The mower goes home when it rains, and it notices rain by a drop that joins two metal points on its console. I need that point, 40,000 a year. The console is a plastic wall 3.4 mm thick. Its top face is the datum. The two holes are 2.85 mm across and 11 mm apart. Each has a counterbore on top, 5.4 mm across and 0.8 mm deep, for an O-ring of 3 x 1 mm. A thin lead is soldered on from below, where 10 mm are free. The voltage is 3.3 V, so the current is tiny, but the point is wet for half its life. Water must not creep past it into the electronics. No tool reaches it from below to tighten anything.

With nothing to tighten, it has to be a push-in stud. The shank is 3 mm, 0.15 mm over the hole, and knurled where it passes the wall, so it grips and stays.

The head is 6 mm across. It covers the counterbore and presses the O-ring from 1 to 0.8 mm, which keeps the water out. It also leaves 5 mm of console between the two heads, a gap that rain on the surface can bridge. A head 1.6 mm high with a coned edge lets the drop run down.

The shank is 8 mm long, so 4.6 mm stand out below for the solder. Rosin flux doesn't wet stainless steel, so the coned tip, the last 0.6 mm, is tinned thinly with an acid flux and washed before the stud is pressed in. The lead then takes on the tip in about a second. If the iron comes off at once, the plastic, 4 mm away, stays under some 85 °C and doesn't soften.

Stainless 304 stands the wet, where plated steel would rust once its skin was scratched. It doesn't stand a steady 3.3 V in the wet, which would eat away the positive point. So the mower must put the voltage on only for the moment of each reading, and swap the poles every time. The steel is also soft enough to head from wire in two blows. That wastes nothing, which turning this head from 6 mm bar would.

CAD program (CadQuery, mm):

```python
"""Rain electrode. A stainless electrode, knurled and pressed through the console; its lead is soldered below."""

import cadquery as cq

STUD_D = 3
STUD_L = 8
STUD_HEAD = 6


def rain_stud_blank():
    r, head = STUD_D / 2, STUD_HEAD / 2
    return [(0, -STUD_L), (r - 0.3, -STUD_L), (r, 0.6 - STUD_L), (r, 0), (head, 0), (head, 1), (head - 1, 1.6), (0, 1.6)]


# A profile of (radius, z) revolved about z.
stud = cq.Workplane("XZ").polyline(rain_stud_blank()).close().revolve(360, (0, 0, 0), (0, 1, 0))

result = stud
```
